Behind each of two swinging arms, a bracket carries a stack of balance weights, and two upright webs support its shelf: twelve webs a year. Heights count from the swing axis, and distances from the bracket's back plate. That plate is 200 mm wide and runs from -270 to +285. The shelf's underside is at +126.9, and it reaches 395 mm out. The load's middle lies 207 mm out; when the arm hits its end stop, it amounts to 8 kN for the pair. M16 screws with 24 mm heads hold the back plate 74 mm either side of its centre line, and the webs stand 35 mm either side of it. Indoor use.

Each web takes 4 kN from the shelf into the back plate. I cut it by laser from 12.7 mm S235 and weld it along both.

It runs the whole way from the shelf down to the back plate's lower end, 397 mm, so the weld there is long. It reaches 330 mm out, well past the load's middle. At 35 mm from the centre line, a 12.7 mm web leaves 20 mm beside the screw heads for a tool.

The lower edge steps up by 70 mm beyond 150 mm, and there is a window of 130 x 190 mm. The strip above the window is 102 mm high. If it carried the 4 kN alone over 130 mm, it would see 4,000 x 130 / 22,000 = 24 MPa.

CAD program (FreeCAD, mm):

```python
"""Weight web."""

import FreeCAD as App
import Part
from FreeCAD import Vector

T13 = 12.7
T38 = 38.1
TAIL_Z = (-270, 285)
SHELF_Z = 165

z = SHELF_Z - T38

# A plate about its middle plane: outline and window
corners = [(0, TAIL_Z[0]), (150, TAIL_Z[0]), (150, -200), (330, -200), (330, z), (0, z)]
outline = Part.makePolygon([Vector(x, y, -T13 / 2) for x, y in corners + corners[:1]])
plate = Part.Face(outline).extrude(Vector(0, 0, T13))

w, h, r, x, y = 130, 190, 30, 215, -70
window = Part.makeBox(w, h, 2 * T13, Vector(x - w / 2, y - h / 2, -T13))
upright = [e for e in window.Edges if e.BoundBox.ZLength > T13]
window = window.makeFillet(r, upright)

result = plate.cut(window)
Part.show(result)
```
